- Ring-shaped window round a charging socket. It lets out the light of 16 lamps and shields their circuit board from rain and blows.
- Datum: socket axis on the wall's outer face, z outward.
- Socket: a skirt of 43.7 mm radius inside the ring; a bezel above it, underside at z 10, out to radius 51, with a 0.6 mm radius where they meet.
- Wall: 2 mm foam out to radius 59, to be squeezed to 1.3 mm.
- Board: radii 46.3 to 56.7, z 2 to 3.6. It must be located and held down. Four 2.2 mm holes at radius 48.8, each midway between two lamps.
- Lamps: 5 mm square, at radius 53, tips at z 8.
- IP54, IK10, sun, -30 to +50 °C.
- Yearly need: 2,000.

This ring must pass light and survive a blow, so it is clear polycarbonate, injection moulded with 1° of draft. The grade must be UV-stabilised, as plain polycarbonate yellows and turns brittle in the sun.

- **Section:** an upturned channel with 1.8 mm walls. Its top lies under the bezel at z 10, and both rims end at z 1.3, where they squeeze the foam by 35% inside and outside the board.
- **Lamps:** the ceiling is at 10 - 1.8 = 8.2 mm, only 0.2 mm above their tips. A 2 mm top would touch them.
- **Board:** four 3 mm posts hold it down on the foam, and 1.6 mm pegs on their ends locate it, so it needs no screws. With their root radii the posts end at radius 51, the bezel's edge, so they are hidden from in front.
- **Edges:** the outer one is rounded by 3 mm. The inner one has 1.8 mm, which clears the radius under the bezel.

The model, in CadQuery:

```python
"""Light lens."""

from math import radians, tan
import cadquery as cq

BOARD_T = 1.6
DRAFT = 1
ROOT_R = 0.6
SEAT_R = 0.3
SOCKET_GASKET_T, SOCKET_GASKET_ROOM = 2, 1.3  # foam, squeezed by 35%
LENS_R, LENS_H, LENS_EDGE = 59, 10, 3
LENS_BORE_R, LENS_WALL = 44, 1.8
LEDS = 16
RING_POSTS, RING_POST_R, RING_POST_D, RING_PEG_D = 4, 48.8, 3, 1.6  # between the lamps and under the bezel


def slope(length, angle=DRAFT):
    return abs(length) * tan(radians(angle))


def turned(*profile):
    """A solid of revolution about z, through points (radius, z)."""
    return cq.Workplane("XZ").polyline(profile).close().revolve(360, (0, 0, 0), (0, 1, 0))


def boss(d, root, tip, angle=DRAFT):
    """A drafted round boss or core pin along z, d across at its tip."""
    return turned((0, root), (d / 2 + slope(tip - root, angle), root), (d / 2, tip), (0, tip))


top, board_top = LENS_H - LENS_WALL, SOCKET_GASKET_T + BOARD_T
lean = slope(LENS_H - SOCKET_GASKET_ROOM)

corners = [
    (LENS_BORE_R - lean, SOCKET_GASKET_ROOM),
    (LENS_BORE_R + LENS_WALL - lean, SOCKET_GASKET_ROOM),
    (LENS_BORE_R + LENS_WALL, top),
    (LENS_R - LENS_WALL - lean, top),
    (LENS_R - LENS_WALL, SOCKET_GASKET_ROOM),
    (LENS_R, SOCKET_GASKET_ROOM),
    (LENS_R - lean, LENS_H),
    (LENS_BORE_R, LENS_H),
]
section = cq.Sketch().polygon(corners + corners[:1])
for (x, z), radius in (
    ((LENS_R - lean, LENS_H), LENS_EDGE),
    ((LENS_R - LENS_WALL - lean, top), LENS_EDGE - LENS_WALL),
    ((LENS_BORE_R, LENS_H), LENS_WALL),
    ((LENS_BORE_R + LENS_WALL, top), 0.4 * LENS_WALL),
):
    section = section.reset().vertices(cq.selectors.NearestToPointSelector((x, z, 0))).fillet(radius)
section = section.reset()

lens = cq.Workplane("XZ").placeSketch(section).revolve(360, (0, 0, 0), (0, 1, 0))

# posts hold the board down on the gasket, pegs locate it
post = (
    boss(RING_POST_D, top, board_top)
    .union(boss(RING_PEG_D, board_top, SOCKET_GASKET_ROOM))
    .edges(cq.selectors.RadiusNthSelector(1))  # the root of the peg
    .fillet(SEAT_R)
)
for i in range(RING_POSTS):
    angle = 180 / LEDS + i * 360 / RING_POSTS
    lens = lens.union(post.translate((RING_POST_R, 0, 0)).rotate((0, 0, 0), (0, 0, 1), angle))

# the roots of the posts
lens = (
    lens.edges("%CIRCLE")
    .filter(lambda e: e.radius() < RING_POST_D and abs(e.Center().z - top) < 0.01)
    .fillet(ROOT_R)
)

result = lens
```
